Job: keep a lamp's glass on its seal, in a light head that works under water. Someone with cold hands will undo it to change the glass.

- Sits in a brass sleeve threaded M44 x 1, from its front face down to the glass, 3.5 mm deep.
- Glass: 40 mm across, 3 mm thick, on an O-ring that pushes it forwards with about 200 N.
- The light leaves through a 32.5 mm opening behind the glass and must not be clipped.
- Nothing may stand out in front of the sleeve.
- A hood of 53.6 mm bore surrounds the sleeve, so tools come straight from the front.
- Water pressure acts inwards, onto the glass.
- 300 a year.

Only the O-ring pushes this ring outwards, so a few turns of M44 x 1 are plenty and it can be as thin as its thread: 3.5 mm, flush with the sleeve.

Its bore is 36 mm, wider than the 32.5 mm light opening. That still leaves a 1.7 mm land on the edge of the 40 mm glass.

It is turned from C360 brass, like the sleeve it screws into, so there is no corrosion couple in the fine thread. The blackened finish keeps stray light down.

Outside spanners have no room in the hood. A slot 2 mm wide and 1 mm deep is therefore milled across the front face, and the two notches take a ring spanner from straight ahead. The thread's ends are chamfered by 0.5 mm to help it start, and the bore's edges by 0.3 mm.

The model, in CadQuery:

```python
"""Large retainer."""

import cadquery as cq

LEAD_IN = 0.5
RETAINER_SLOT = (2, 1)
LARGE_RETAINER = (44, 36, 3.5)


def retainer(size, window, length):
    """Screws into a bezel and holds the glass on its ledge; the slots take a ring spanner."""
    width, depth = RETAINER_SLOT
    return (
        cq.Workplane("XY")
        .circle(size / 2)
        .circle(window / 2)
        .extrude(length)
        .edges("%CIRCLE")
        .edges(cq.selectors.RadiusNthSelector(-1))
        .chamfer(LEAD_IN)
        .edges("%CIRCLE")
        .edges(cq.selectors.RadiusNthSelector(0))
        .chamfer(0.3)
        .faces(">Z")
        .workplane()
        .rect(2 * size, width)
        .cutBlind(-depth)
    )


result = retainer(*LARGE_RETAINER)
```
